A capacitor 10 mm in diameter, 18 mm long and 2.6 g in mass lies across a quadcopter's floor plate with its axis 6.5 mm above the plate. It hangs on soldered legs, which vibration would break, so it needs a support underneath, to which it is glued. One leg, 0.8 mm thick, runs parallel to the capacitor, 4.7 mm ahead of its axis and 1.3 mm above the plate; a video unit stands 5.5 mm behind the axis. At 7.3 g the load is only 0.2 N. Number a year: 2,000.

The job is damping rather than strength, which suits rubber. The support has the same section all along, so I die-cut the profile from 6 mm sheet and lay it on its side; no mould is needed.

The profile is a vee block. Its flanks rise at 30° and blend into a 5 mm radius, so the capacitor lies in a matching cradle with 1.5 mm of rubber below it and can't roll. The shoulders are about 2.6 mm high.

The leg decides the length. Its near side is 4.3 mm from the axis, so the block reaches 4 mm each way and leaves 0.3 mm. Six millimetres of width under an 18 mm body is enough for 0.2 N, and the flat base gives tape or glue about 7 x 6 mm.

The part in CadQuery (millimetres):

```python
"""Capacitor saddle, drawn as it is cut from the sheet: y is the height above the floor plate, and z runs along the capacitor."""

import math
import cadquery as cq

ARM_T = 6
DECK_T = 3
ARM_Z = 3
DECK_Z = ARM_Z + ARM_T
FLOOR_Z = DECK_Z + DECK_T
CAP_Z = 18.5
CAP_D = 10
SADDLE_L = 8
SADDLE_W = 6


def saddle_outline():
    """A vee block on which the capacitor lies"""
    root, half = CAP_Z - FLOOR_Z - CAP_D / 2 / math.cos(math.radians(30)), SADDLE_L / 2
    top = root + half * math.tan(math.radians(30))
    return [(-half, 0), (half, 0), (half, top), (0, root), (-half, top)]


saddle = (
    cq.Workplane("XY")
    .polyline(saddle_outline())
    .close()
    .extrude(SADDLE_W)
    .edges("|Z exc (<X or >X)")
    .fillet(CAP_D / 2)
    .edges("|Z and (<X or >X)")
    .fillet(0.6)
)

result = saddle
```
